- Sets the distance between two ball bearings on a drone motor's shaft.
- Datum: the lower bearing's upper face, z = 0. The upper bearing's lower face is at z = 7.
- Bearings 6 × 15 × 5 mm: inner rings 8.9 mm across outside, outer rings 9.4 mm inside.
- Shaft 6.005 mm; it turns at up to 4,600 rpm with the inner rings.
- The fixed housing round it has a 13 mm bore.
- An M3 screw at the shaft's end clamps the inner rings together with about 1.5 kN.
- Damp air, -20 to 50 °C.
- 400 a year.

Tightening the screw would push the upper inner ring down and load the balls, unless something solid stands between the rings. This is a plain tube, 7 mm long, that takes the clamp force.

Its outside is 8.5 mm, inside the 8.9 mm of the inner rings, so it touches neither outer ring and clears the housing by more than 2 mm all round. The 6.1 mm bore slides over the shaft. That leaves 27.5 mm² of steel, and 1.5 kN gives 55 MPa.

I turn it from 303 stainless bar, which cuts cleanly and does not rust in damp air. Bore and outside come in one chucking before it is parted off. The length and the squareness of the ends are the dimensions to check.

The part in CadQuery (millimetres):

```python
"""Bearing spacer. It lies between the inner rings, so that the shaft's screw clamps through steel and not through the balls."""

import cadquery as cq

BEARING_BORE = 6
BEARING_W = 5
LOWER_BEARING = -20
UPPER_BEARING = -8
COLLAR_D = 8.5
SPACER_L = UPPER_BEARING - LOWER_BEARING - BEARING_W

result = (
    cq.Workplane("XY")
    .circle(COLLAR_D / 2)
    .circle(BEARING_BORE / 2 + 0.05)
    .extrude(SPACER_L)
)
```
